The left fist of a toy boxing robot is made in two halves; this is the one without the thumb. It lands punches and must never come off the arm.

Datum: the elbow end of the forearm axis, with the joint between the halves through that axis. The thumb half's outline at the joint runs from 51 to 76.2 mm along, and from 14.5 mm on the palm side to 16.4 mm on the other. It has an open grip hole, about 59 to 67 mm along and from 5.3 mm palmward to 3 mm outward.

The forearm ends at 51 mm with a wall 1.5 mm thick. Your share of its opening is 8.1 mm deep and 14.4 mm wide at the joint, narrowing to 14.2 mm at its floor, with free room behind, 22 mm wide, to 11 mm deep and 47 mm along. The forearm closes round the finished fist. A 20 N force may act sideways at the knuckles, 76 mm along. Depth from the joint: at most 17 mm. 100,000 a year.

A flange behind the forearm's end wall holds the fist without a screw. It spans 47.7 to about 49.4 mm and stands 2.4 mm out all round, so the wall traps it once the forearm closes. The neck is 14 mm wide and 8 mm deep, with 0.1 mm of play in depth and, through the drafts, 0.2 mm at each side.

With both halves glued, the neck is a box of 14 x 16 mm with 1.5 mm walls. A side load of 20 N, 26 mm away, gives 520 N·mm / 317 mm³ = 1.6 MPa, so the neck can stay hollow.

The half is 15.2 mm deep and shaped as two fingers, the outer one stepped in at 7.8 mm. It is an ABS shell, injection moulded from the joint side, with walls of about 1.5 mm, and somewhat more in two places. A sleeve inside continues the grip hole through this half. On the palm a low lip, 1.6 mm high, meets the thumb's outline. The gate is on the flange, hidden in the arm.

These two places are cored from the joint side, because solid they would sink: the raised block on the back of the hand would be up to 4.9 mm thick, and the plastic between the grip hole and the palm 4 to 8 mm. The block keeps walls of 1.4 to 2.3 mm. Between 59 and 64 mm along, there is room for only a 1 mm slot beside the hole. It closes about 7 mm down, which is enough: beyond it the fist is stepped in, and 2.2 to 2.7 mm of plastic is left between hole and palm.

The part in CadQuery (millimetres):

```python
"""Left fist bottom."""

import math
import cadquery as cq

DRAFT = 0.8
FOREARM = (6, 51)
WRIST = (7, 8, 47.7)
FIST = ((51.2, -9), (51.2, 13.2), (69, 13), (76.2, 0), (73.6, -12.2), (66, -13.4), (63.8, -9.4))  # wrist corners, knuckle, middle and end of the fingers' arc, fingertip, palm
GRIP_BORE = ((59, -5.3), (66, -5.3), (67, -4.2), (67, 1.4), (65.6, 3), (59, -0.8))
FIST_HALF, FINGER_STEP, FIST_WALL, FINGER_JOINTS = 15.2, 7.8, 1.5, (-2.4, 6.5)
THUMB = ((51.4, -5), (51.4, -10.6), (55.2, -14.3), (63.6, -14.5), (65.6, -12.4), (65.6, -5))


def tan(angle):
    return math.tan(math.radians(angle))


SLOPE = tan(DRAFT)


def facets(corners):
    """A convex block through its corners."""
    points = [cq.Vector(*corner) for corner in corners]
    sides = {}  # corners of each flat side, with its outward normal
    for a in points:
        for b in points:
            for c in points:
                normal = (b - a).cross(c - a)
                if normal.Length < 1e-6:
                    continue
                normal = normal.normalized()
                heights = [(p - a).dot(normal) for p in points]
                if max(heights) < 1e-6:
                    sides[tuple(i for i, h in enumerate(heights) if h > -1e-6)] = normal
    faces = []
    for rim, normal in sides.items():
        ring = [points[i] for i in rim]
        centre = sum(ring, cq.Vector(0, 0, 0)) * (1 / len(ring))
        start = ring[0] - centre
        ring.sort(key=lambda p: math.atan2(start.cross(p - centre).dot(normal), start.dot(p - centre)))
        faces.append(cq.Face.makeFromWires(cq.Wire.makePolygon(ring, close=True)))
    return cq.Workplane(obj=cq.Solid.makeSolid(cq.Shell.makeShell(faces)))


def neck(x0, x1, half_width, height):
    """A block along the forearm axis, its two sides drafted."""
    top = half_width - height * SLOPE
    return (
        cq.Workplane("YZ", origin=(x0, 0, 0))
        .polyline([(-half_width, 0), (half_width, 0), (top, height), (-top, height)])
        .close()
        .extrude(x1 - x0)
    )


def flared_bore(grow=0.0):
    """The grip bore, grown all round, widening upward with sharp corners."""
    wires = []
    for z in (0, FIST_HALF):
        wire = cq.Wire.makePolygon([cq.Vector(x, y, z) for x, y in GRIP_BORE], close=True)
        more = grow + z * SLOPE
        wires.append(wire.offset2D(more, "intersection")[0] if more else wire)
    return cq.Workplane(obj=cq.Solid.makeLoft(wires, True))


def web(a, b, width, z0, z1):
    """A plate with round ends from a to b."""
    angle = math.degrees(math.atan2(b[1] - a[1], b[0] - a[0]))
    return (
        cq.Workplane("XY", origin=((a[0] + b[0]) / 2, (a[1] + b[1]) / 2, z0))
        .slot2D(math.dist(a, b) + width, width, angle)
        .extrude(z1 - z0)
    )


def fist_outline(z, less):
    wrist_in, wrist_out, knuckle, middle, end, tip, palm = FIST
    outline = (
        cq.Workplane("XY", origin=(0, 0, z))
        .moveTo(*end)
        .threePointArc(middle, knuckle)
        .lineTo(*wrist_out)
        .lineTo(*wrist_in)
        .lineTo(*palm)
        .lineTo(*tip)
        .close()
    )
    if less:
        outline = outline.offset2D(-less, "intersection")
    return outline.val()


def fist_body(wall=0.0):
    """Two fingers' worth of fist, from the seam upward; the outer finger is the shorter."""
    if wall:
        rows = ((0, wall + 0.2), (FINGER_STEP - 2, wall + 0.35), (FINGER_STEP - 0.6, wall + 1.3), (FIST_HALF - wall - 0.6, wall + 1.55), (FIST_HALF - wall, wall + 2.2))
    else:
        rows = ((0, 0), (FINGER_STEP - 0.9, 0.2), (FINGER_STEP, 1.3), (FIST_HALF - 1.4, 1.55), (FIST_HALF, 2.9))
    return cq.Workplane(obj=cq.Solid.makeLoft([fist_outline(z, less) for z, less in rows], True))


def fist_room():
    width, height, inner = WRIST
    # The sleeve round the grip hole stands clear of the palm, and the raised block on the back of the hand is cored
    return (
        fist_body(FIST_WALL)
        .cut(flared_bore(FIST_WALL - 0.2))
        .union(facets([(53, 9, 0), (53, 14.7, 0), (58.4, 14.3, 0), (62.8, 10, 0), (53.1, 14.6, 3.9), (53.2, 12.9, 5.9), (58.1, 14.2, 2.2), (54.6, 10, 9.2)]))
        .union(neck(inner - 1, 53.6, width - 1.5, height - 1.5))
    )


width, height, inner = WRIST
fist = fist_body()
fist = fist.union(facets([(FIST[1][0], 12, 0), (FIST[1][0] + 0.2, 11.5, 11), (FIST[1][0], 16.4, 0), (FIST[1][0] + 0.1, 16.2, 4.6), (59, 15.8, 0), (58.8, 15.7, 3.6), (63, 13, 0), (55, 12, 10)]))
fist = fist.union(cq.Workplane("XY").polyline(THUMB).close().extrude(1.6, taper=25))

# Neck and flange of the wrist
fist = fist.union(neck(inner + 1, 53, width, height))
flange_end = FOREARM[1] - 1.55
flange = (
    cq.Workplane("XY", origin=((inner + flange_end) / 2, 0, 0))
    .rect(flange_end - inner, 2 * (width + 2.4))
    .extrude(height + 2.4, taper=DRAFT)
)
fist = fist.union(flange)

fist = fist.cut(fist_room())
fist = fist.cut(flared_bore())

# Creases in the end face of the fist, and across the finger joints
for a, b in (((66, 4), (68.4, 13)), ((68.5, -2), (77, -2.6))):
    fist = fist.cut(web(a, b, 0.7, FIST_HALF - 0.4, FIST_HALF + 1))
core = fist_body().translate((-0.35, 0, 0))
for y in FINGER_JOINTS:
    crease = (
        cq.Workplane("XY")
        .box(10, 0.6, FIST_HALF - 0.2, centered=(False, True, False))
        .translate((70, y, 0))
        .cut(core)
    )
    fist = fist.cut(crease)

result = fist.mirror("XY")
```
